- Four of these hold a plastic sensor tower down on a rover's aluminium lid. They stand outside, against the foot of its walls.
- The tower's wall is 2.5 mm thick and leans 4.5° away from the clip. Datum: the point where its outer face would meet the lid.
- The lid has an M4 thread, 7.5 mm deep, 6.5 mm out from the datum and 4.8 mm to the left, seen from outside. Its screw is tightened from above with the tower in place.
- The wall has a 4.8 mm hole 22 mm up and 4.8 mm to the other side. A 4.2 × 13 mm thread-forming screw comes through it from inside.
- Load: someone pushing the tower's top with 150 N lifts one clip with about 95 N.
- Sun and rain.
- 200 a year.

Two screws cross in a very small block, one upright and one nearly level, and one face has to follow a leaning wall. Printing in PA12 gives all of that without tooling, and black powder suits the sun.

The clip is 21 mm wide, 13 mm deep at its foot and 50 mm high. Its back leans by the wall's 4.5°, so it lies flat against it. The front slopes back from 24 mm up.

The upright screw sits at the bottom of a 7.6 mm bore, on 10 mm of solid plastic, which takes the lift in compression. The bore is open to the front from its floor up, so that rain runs out. If it opened only from 28 mm, where the sloping front would leave just a thin lip over it, up to 18 mm of water would stand on the screw. The wall left beside the bore is 1.9 mm; the thinnest is 1.6 mm, between the end of the other screw's pilot hole and the front.

The other screw bites into a 3.3 mm pilot hole, 13 mm deep.

The model, in CadQuery:

```python
"""Tower clip."""

import math
import cadquery as cq

CLEAR = {2.5: 2.9, 3: 3.4, 4: 4.5, 5: 5.5, 6: 6.6, 8: 9, 10: 11, 12: 13.5}
TAPPING_PILOT = 3.3


def sin(degrees):
    return math.sin(math.radians(degrees))


def cos(degrees):
    return math.cos(math.radians(degrees))


def tan(degrees):
    return math.tan(math.radians(degrees))


TOWER_LEAN = 4.5
CLIP, CLIP_SCREW_X = (21, 13, 50), 4.8
CLIP_BORE, CLIP_NOTCH_Z = 7.6, 10  # the screw's counterbore is open to the front from its floor, so that rain runs out and no thin lip is left
CLIP_BACK = cq.Plane(
    origin=(-CLIP_SCREW_X, -22 * tan(TOWER_LEAN), 22),
    xDir=(1, 0, 0),
    normal=(0, -cos(TOWER_LEAN), -sin(TOWER_LEAN)),
)

width, t, height = CLIP
clip = (
    cq.Workplane("YZ")
    .polyline([(0, 0), (t, 0), (t, 24), (t - 7, height), (-height * tan(TOWER_LEAN), height)])
    .close()
    .extrude(width / 2, both=True)
    .copyWorkplane(cq.Workplane("XY", origin=(0, 0, height)))
    .pushPoints([(CLIP_SCREW_X, t / 2)])
    .cboreHole(CLEAR[4], CLIP_BORE, height - CLIP_NOTCH_Z)
    .copyWorkplane(cq.Workplane("XY", origin=(0, 0, height)))
    .pushPoints([(CLIP_SCREW_X, t * 3 / 4)])
    .rect(CLIP_BORE, t / 2)
    .cutBlind(-(height - CLIP_NOTCH_Z))
    .copyWorkplane(cq.Workplane(CLIP_BACK))
    .circle(TAPPING_PILOT / 2)
    .cutBlind(-13)
)

result = clip
```
